Datum: the floor under the wheel axis; x to the rear, y to the right, z up, in mm.

- Job: lower housing of a toy robot's controller, under a deck whose top is at z 42.
- Deck screws, 2.2 x 8, go in from below at (-24, ±24) and (8, ±8), through a 1.2 mm board with its underside at z 36.5.
- Two closed gearboxes, 20 high, each with a motor 15.5 wide and 12 high inboard of it on x 21, z 26, are put in from above. Their 10.8 bearing noses lie on x 0, z 26 and reach y ±31.7. Wheels turn beyond y ±32.5. Inboard, each gearbox also carries an open encoder disc, 15.8 across and 1 thick, on x 0, z 26 at y ±14.3; it spins beside the cell, which must not touch it.
- Caster: two studs, 8.2 x 3.5, at (-24, ±8), rising from z 17.4; pulled out by hand.
- Cell 27.5 x 25.5 x 8.2 on a pad at z 22, centred at x -10.4. Speaker, 20 across, below it, facing down.
- Front light panel 35 x 15.4 at z 29.8, with the power button in it. Its light board, 38 x 18.2 x 1, stands behind it on z 22, front face at x -26.2, and needs backing against the push on the button. Rear sockets 8.94 x 3.26 at y ±20, z 34.9.
- Loads: 5.2 N weight; falls from 850 mm.
- At least 8 clear of the floor. 20,000 a year.

The gearboxes decide this shape. Their noses reach through the side walls, yet they come in from above, so each wall has a slot 10.9 mm wide, open at the top. The slots widen upward by 3 degrees a side, which lets the mould's core close against the cavity there without rubbing. The two rear sockets get similar slots, and only the front light window needs a slide.

I mould it in ABS, with 1.6 mm walls for the falls. It is 63.8 mm square and its underside is at z 10. A notch between two round feet takes the caster; three ribs in each socket grip a stud by 0.04 mm, so that it pulls out by hand.

Low ribs carry the gearboxes and motors, and others fence the cell above the speaker's ring. Nineteen holes of 1.8 mm let the sound out. The four screw posts are hollow from below, with a 2.2 mm floor under each head, so an 8 mm screw reaches past the board.

The part in CadQuery (millimetres):

```python
"""Controller tub."""

import math
import cadquery as cq

PITCH = 16
LAYER = 16
GAP = 0.1  # a side, between neighbours
RIB = 1.1
DRAFT = 0.6
SHUT_OFF = 3
STUD_D, STUD_H = 8.2, 3.5
GRIP = 0.04
CLEAR_D = 2.4
HEAD_ROOM = 4.6
WELL_D = 6.8
WELL_FLOOR = 2.2
WHEEL_D = 52
AXIS_Z = WHEEL_D / 2
BASE_Z, SHELL = 10, 1.6
DECK_Z = BASE_Z + 2 * LAYER
HALF = 2 * PITCH - GAP
FLOOR_Z = BASE_Z + SHELL
NOTCH_Z = 17.4
CASTER_X = -1.5 * PITCH
LIGHT_L = 35
LIGHT_H = 15.4
LIGHT_Z = 29.8
POSTS = [(x * PITCH, s * y * PITCH) for x, y in ((-1.5, 1.5), (0.5, 0.5)) for s in (-1, 1)]
BOARD_Z = 36.5
PORT_Y = 20
PORT_W = 8.94
PORT_H = 3.26
PORT_Z = BOARD_Z - PORT_H / 2
LAMP_X = -26.2
LAMP_BOARD = (38, 18.2, 1.0)
SPEAKER_X = -3.2
SPEAKER_D = 20
CELL = (27.5, 25.5, 8.2)
SHELF_Z = 22
GUARD_X, GUARD_T, GUARD_W, GUARD_Z, CELL_PLAY = -9.2, 1.4, 3.5, 28, 0.1  # two ribs keep the cell from the encoder discs
MODULE = 0.5
PINION_TEETH = 10
WHEEL_TEETH = 32
CENTRES = MODULE * (PINION_TEETH + WHEEL_TEETH) / 2
BOX_Y = 16.9
BOX_R = 10
BOX_T = 12.7
BUSH_D = 10.8
MOTOR_D = 15.5
MOTOR_FLATS = 12


def drafted(plan, start, end, angle=DRAFT):
    """Extrudes a sketch from one height to the other, narrowing by the draft."""
    return cq.Workplane("XY", origin=(0, 0, start)).placeSketch(plan).extrude(end - start, taper=angle)


def lean(height, angle=DRAFT):
    return abs(height) * math.tan(math.radians(angle))


def slabs(places, x, y, start, end, angle=DRAFT):
    return cq.Workplane("XY", origin=(0, 0, start)).pushPoints(places).rect(x, y).extrude(end - start, taper=angle)


def turned(points, places):
    """Revolves an outline of (radius, height) about z at each place."""
    ring = cq.Workplane("XZ").polyline(points).close().revolve(360, (0, 0, 0), (0, 1, 0)).val()
    return cq.Workplane("XY").pushPoints(places).eachpoint(lambda loc: ring.moved(loc))


def pipe(outer, inner, root, tip):
    """Outline of a moulded tube that has these diameters at its tip and thickens toward its root."""
    more = lean(tip - root)
    return [(inner / 2, tip), (outer / 2, tip), (outer / 2 + more, root), (inner / 2 - more, root)]


def outline(nx, ny, inset=0):
    """Plan of a brick of nx by ny studs: every corner is concentric with its stud."""
    x, y, r = (n * PITCH - 2 * (GAP + inset) for n in (nx, ny, 1))
    return cq.Sketch().rect(x, y).vertices().fillet(r / 2).reset()


def screw_wells(body, places, mouth, top, floor):
    """Hollow posts for screws that go in from below; each has a floor for the head at its top."""
    foot = WELL_D / 2 + lean(top - mouth)
    posts = turned([(0, mouth + 0.4), (foot, mouth + 0.4), (WELL_D / 2, top), (0, top)], places)
    seat = top - floor
    bores = turned([(0, mouth), (HEAD_ROOM / 2 + lean(seat - mouth), mouth), (HEAD_ROOM / 2, seat),
                    (CLEAR_D / 2, seat), (CLEAR_D / 2, top), (0, top)], places)
    return body.union(posts).cut(bores)


SLOT_W, PORT_SLOT = BUSH_D + 0.1, PORT_W + 0.3
REBATE = 0.95


def slot(width, z, x=0):
    """Side view of a slot in the tub's walls, for a wheel's bush or for a port."""
    low, high = width / 2, width / 2 + lean(DECK_Z - z, SHUT_OFF)
    return [(x - low, z), (x + low, z), (x + high, DECK_Z), (x - high, DECK_Z)]


def notch_plan(more):
    """The caster's notch between the two round feet."""
    foot = 1.5 * PITCH
    front = -HALF + 0.9 if more else -HALF - 3
    side, back = PITCH + 0.3 + more, -PITCH + 0.1 + more
    points = [(front, -foot), (-foot, -foot), (-foot, -side), (back, -side),
              (back, side), (-foot, side), (-foot, foot), (front, foot), (front, -foot)]
    return (
        cq.Sketch()
        .polygon(points)
        .push([(-foot - 0.3, -foot), (-foot - 0.3, foot)])
        .circle(PITCH / 2 - 0.2 - more, mode="s")
        .reset()
    )


both, sockets = (-1, 1), [(CASTER_X, s * PITCH / 2) for s in (-1, 1)]
seat_y, guard_y = SPEAKER_D / 2 + 1, CELL[1] / 2 + CELL_PLAY + GUARD_W / 2

part = drafted(outline(4, 4), DECK_Z, BASE_Z).faces("<Z").edges().fillet(0.6)
part = part.cut(drafted(outline(4, 4, SHELL), DECK_Z, FLOOR_Z))
part = part.cut(drafted(outline(4, 4, REBATE), DECK_Z - SHELL, DECK_Z, 0))
part = part.union(drafted(notch_plan(SHELL), FLOOR_Z - 0.5, NOTCH_Z + SHELL))
part = part.union(
    cq.Workplane("XY", origin=(0, 0, NOTCH_Z)).pushPoints(sockets).circle((STUD_D + 2.8) / 2).extrude(SHELF_Z - NOTCH_Z)
)
part = part.union(slabs([(CASTER_X - 5.6, y) for _, y in sockets], 2.4, 7, NOTCH_Z, SHELF_Z, 0))

# Inside: seats of speaker, cell, light board and gearboxes, and a stop between the motors
part = part.union(turned(pipe(SPEAKER_D + 2.6, SPEAKER_D + 0.2, FLOOR_Z - 0.2, FLOOR_Z + 2.4), [(SPEAKER_X, 0)]))
part = part.union(slabs([(-5.5, s * seat_y) for s in both], 19, 1.4, FLOOR_Z - 0.2, SHELF_Z))
# fence the cell, and take the push on the button
part = part.union(slabs([(LAMP_X + LAMP_BOARD[2] + 4, s * (CELL[1] / 2 + 1.05)) for s in both], 8.05, 1.5,
                        NOTCH_Z + SHELL - 0.2, LIGHT_Z + 2))
# a guard at each side of the cell, just ahead of the disc, tied to the seat by a web
part = part.union(slabs([(GUARD_X, s * guard_y) for s in both], GUARD_T, GUARD_W, FLOOR_Z - 0.2, GUARD_Z))
part = part.union(slabs([(GUARD_X, s * (seat_y + guard_y) / 2) for s in both], GUARD_T, guard_y - seat_y,
                        FLOOR_Z - 0.2, SHELF_Z))
part = part.union(slabs([(LAMP_X + LAMP_BOARD[2] + 0.7, s * (LAMP_BOARD[0] / 2 + 0.2)) for s in both], 1.7, 3.2,
                        FLOOR_Z - 0.2, LIGHT_Z + 3))
# cradles under the motors' free ends
part = part.union(slabs([(2 * CENTRES + 0.3, s * 3.6) for s in both], MOTOR_D + 3.9, 1.3, FLOOR_Z - 0.2, AXIS_Z + 1.5))
part = part.cut(slabs([(2 * CENTRES, 0)], MOTOR_D + 0.3, 9, AXIS_Z + 1.5, AXIS_Z - MOTOR_FLATS / 2 - 0.05))
part = part.union(slabs([(2 * CENTRES, 0)], 5, 2.3, FLOOR_Z - 0.2, AXIS_Z + 2))
for middle, width, top in (
    (BOX_Y + 6.3, 14.6, AXIS_Z - BOX_R),
    (BOX_Y - 0.7, 1.3, AXIS_Z - BOX_R + 2.4),
    (BOX_Y + BOX_T + 0.65, 1.2, AXIS_Z - BOX_R + 3),
):
    part = part.union(slabs([(x, s * middle) for x in (2, CENTRES) for s in both], 1.3, width, FLOOR_Z - 0.2, top))
part = screw_wells(part, POSTS, BASE_Z, BOARD_Z, WELL_FLOOR)
part = part.cut(drafted(notch_plan(0), BASE_Z - 1, NOTCH_Z))

# three ribs in each socket grip a stud
socket = (
    cq.Sketch()
    .circle(STUD_D / 2 + 0.4)
    .parray(STUD_D / 2, 0, 360, 3)
    .rect(2, RIB, mode="s")
    .reset()
    .circle((STUD_D - GRIP) / 2)
    .clean()
)
part = part.cut(
    cq.Workplane("XY", origin=(0, 0, NOTCH_Z)).pushPoints(sockets).placeSketch(socket).extrude(STUD_H + 0.1)
)

# sound holes
part = part.cut(
    cq.Workplane("XY", origin=(SPEAKER_X, 0, BASE_Z))
    .circle(0.9)
    .polarArray(3.4, 0, 360, 6)
    .circle(0.9)
    .polarArray(6.8, 0, 360, 12)
    .circle(0.9)
    .extrude(SHELL)
)

for s in both:
    wall = cq.Workplane("XZ").workplane(offset=s * (HALF - SHELL - 0.3))
    part = part.cut(wall.polyline(slot(SLOT_W, AXIS_Z)).close().extrude(s * (SHELL + 1.3)))
    wall = cq.Workplane("XZ").workplane(offset=s * (HALF - SHELL - 0.3))
    part = part.cut(wall.pushPoints([(0, AXIS_Z)]).circle(SLOT_W / 2).extrude(s * (SHELL + 1.3)))
for y in (-PORT_Y, PORT_Y):
    part = part.cut(
        cq.Workplane("YZ", origin=(HALF - SHELL - 0.3, 0, 0))
        .polyline(slot(PORT_SLOT, PORT_Z - PORT_H / 2 - 0.15, y))
        .close()
        .extrude(SHELL + 1.3)
    )
part = part.cut(
    cq.Workplane("YZ", origin=(-HALF - 1, 0, LIGHT_Z)).slot2D(LIGHT_L + 0.2, LIGHT_H + 0.2).extrude(SHELL + 1.25)
)

result = part
```
